The lifting gear of a paint-spraying unit needs a lid that the hirer can take off by hand to clean it. The lid lies on a flat steel top, 126 mm fore and aft by 202 mm across. From that top's rear inner corner, x forward and y outward, two M6 threads for hand knobs are at x = 20 and 90, y = 123. A paint hose with a cable beside it rises at x = 66, y = 56, through a grommet of 25 mm diameter, and stays connected when the lid comes off. One wall of the frame reaches 8 mm ahead of the top. A 2 mm side plate on the frame's outer wall reaches 9 mm ahead; its rear edge slopes from 6 mm behind the top, 1 mm down, to 17 mm behind, 18 mm down. The gear behind the lid's front must be shielded from thrown grass down to about 125 mm below the top. A hand may lean on the lid with 150 N. Paint, rain and hosing are daily; 1,000 a year.

A hand's weight passes straight into the steel top, so the lid only has to keep its shape. I make it from 2 mm 5052 aluminium, laser-cut, folded, tumbled and powder-coated, which lets dried paint be wiped off.

The lid overhangs the frame by 4 mm at each side. Its front folds down 128 mm and clears the projecting wall by 2 mm and the side plate by 1 mm, closing the gear off from grass. The rear edge folds down at a slant for 22 mm, which stiffens it and keeps it about 1 mm clear of the side plate's sloping edge.

Two 6.6 mm holes take the knobs. The hose passes in a slot 28 mm wide that runs out at the inner edge. It clears the grommet by 1.5 mm a side, and the loosened lid comes away from the hose without a fitting being opened.

The model, in build123d:

```python
"""Spray cover. The steel top's rear inner corner lies at x = 30, y = -302, z = 254; x runs forward, outward is -y, and z is up."""

import math
from build123d import *

def sin(angle):
    return math.sin(math.radians(angle))


def cos(angle):
    return math.cos(math.radians(angle))


def tan(angle):
    return math.tan(math.radians(angle))


Y = Vector(0, 1, 0)
Z = Vector(0, 0, 1)
SIDES = (1, -1)  # left, right
THIN, SHEET, PLATE, THICK = 2, 3, 4, 5
BEND_R = {THIN: 2, SHEET: 4, PLATE: 5, THICK: 5}
CLEAR = {3: 3.4, 4: 4.5, 5: 5.5, 6: 6.6, 8: 9, 10: 11}
HOSE_HOLE = 22
SPRAY_X, SPRAY_Z, SPRAY_IN, SPRAY_OUT = (10, 168), (128, 256), -302, -504
SPRAY_TOP = SPRAY_Z[1] - THIN
KNOB_X = (50, 120)
KNOB_Y = -425
HOSE_DROP = (96, -358)


def sites(way, *points):
    """Fastening sites: each lies where two pieces meet, with z toward the fastener's head."""
    way = Vector(way).normalized()
    return [Plane(Vector(p), x_dir=Y.cross(way) if abs(way.Y) < 0.9 else way.cross(Z), z_dir=way).location for p in points]


KNOB_SITES = sites(Z, *[(x, KNOB_Y, SPRAY_TOP) for x in KNOB_X])


def outline(*corners):
    """A flat face through its corners. A corner is a point, or (point, radius)."""
    rounded = [c if len(tuple(c)) == 2 and not isinstance(tuple(c)[0], (int, float)) else (c, 0) for c in corners]
    face = Face(Wire.make_polygon([Vector(point) for point, _ in rounded]))
    for point, radius in rounded:
        if radius:
            face = face.fillet_2d(radius, [face.vertices().sort_by_distance(Vector(point))[0]])
    return face


def rod(d, low, high, mode=Mode.ADD):
    with Locations((0, 0, (low + high) / 2)):
        Cylinder(d / 2, abs(high - low), mode=mode)


def holes(places, d, low=-9, high=9):
    with Locations(*places):
        rod(d, low, high, Mode.SUBTRACT)


def band(a, b, way, reach, depth):
    """A strip along the line a to b that runs `depth` to one side of it and `reach` past each end."""
    along = (b - a).normalized()
    a, b = a - along * reach[0], b + along * reach[1]
    return outline(a - way, b - way, b + way * depth, a + way * depth)


def fold(t, toward, *panels, radii=None):
    """Folded sheet. Each panel is a list of corners on one skin, and the metal of the first lies `toward` that side.
    Every later panel begins with its bend line, which lies on an edge of an earlier one; that edge is set back for the bend."""
    whole = [outline(*panel) for panel in panels]
    points = [[Vector(c[0]) if len(tuple(c)) == 2 else Vector(c) for c in panel] for panel in panels]
    faces, normal = list(whole), whole[0].normal_at()
    normals, bends = [normal if normal.dot(toward) > 0 else -normal], []
    for child, (a, b, c, *_) in enumerate(points[1:], 1):
        along, middle = (b - a).normalized(), (a + b) / 2
        parent, p, q = next((k, p, q) for k in range(child) for p, q in zip(points[k], points[k][1:] + points[k][:1])
                            if (p - middle).length + (q - middle).length - (p - q).length < 1e-4)
        up = normals[parent]
        out = up.cross(along) * (-1 if whole[parent].is_inside(middle + up.cross(along)) else 1)
        rise = (c - a - along * (c - a).dot(along)).normalized()
        angle, r = math.degrees(math.atan2(rise.dot(up), rise.dot(out))), (radii or {}).get(child, BEND_R[t])
        skin_r = r + t if angle > 0 else -r
        setback = skin_r * tan(angle / 2)
        reach = [0 if whole[parent].is_inside(end + (end - other).normalized() + out * 0.1) else 3 * setback for end, other in ((p, q), (q, p))]
        faces[parent] = faces[parent].cut(band(p, q, -out, reach, setback)).face()
        faces[child] = faces[child].cut(band(a, b, rise, [3 * setback] * 2, setback)).face()
        normals.append(up.rotate(Axis((0, 0, 0), out.cross(up)), angle))
        bends.append((parent, child, a - out * setback, a + rise * setback, along, up, out.cross(up), skin_r, angle))
    solids = [Solid.extrude(face, normal * t) for face, normal in zip(faces, normals)]
    for parent, child, start, end, along, up, turn, skin_r, angle in bends:
        spans = [[(v.center() - line).dot(along) for v in faces[k].vertices() if (v.center() - line).cross(along).length < 1e-4] for k, line in ((parent, start), (child, end))]
        a, b = start + along * max(map(min, spans)), start + along * min(map(max, spans))
        solids.append(Solid.revolve(outline(a, b, b + up * t, a + up * t), abs(angle), Axis(start + up * skin_r, turn * angle)))
    add(solids[0].fuse(*solids[1:], tol=1e-5))


def lip(a, b, way, r=5):
    """A plain flange on the line a to b."""
    a, b = Vector(a), Vector(b)
    return [a, b, (b + way, r), (a + way, r)]


def slot(place, length, width, low=-9, high=9):
    extrude(place * Pos(0, 0, low) * stadium(length, width), high - low, dir=Plane(place).z_dir, mode=Mode.SUBTRACT)


def stadium(length, width):
    x, r = (length - width) / 2, width / 2
    arcs = [Edge.make_three_point_arc((side * x, -side * r), (side * (x + r), 0), (side * x, side * r)) for side in SIDES]
    return Face(Wire([arcs[0], Edge.make_line((x, r), (-x, r)), arcs[1], Edge.make_line((-x, -r), (x, -r))]))


(rear, front), (low, top) = SPRAY_X, SPRAY_Z
left, right = SPRAY_IN + 4, SPRAY_OUT - 4
with BuildPart() as cover:
    fold(THIN, -Z, [(rear + 12, left, top), (front, left, top), (front, right, top), (rear + 12, right, top)],
         lip((front, left, top), (front, right, top), Z * (low - top), 3),
         lip((rear + 12, left, top), (rear + 12, right, top), Vector(-cos(58), 0, -sin(58)) * 22, 3), radii={1: 7, 2: 4})
    holes(KNOB_SITES, CLEAR[6])
    slot(Pos(HOSE_DROP[0], left, top) * Rot(0, 0, 90), 2 * (left - HOSE_DROP[1]) + HOSE_HOLE + 6, HOSE_HOLE + 6)  # lifts off past the hose

result = cover.part
```
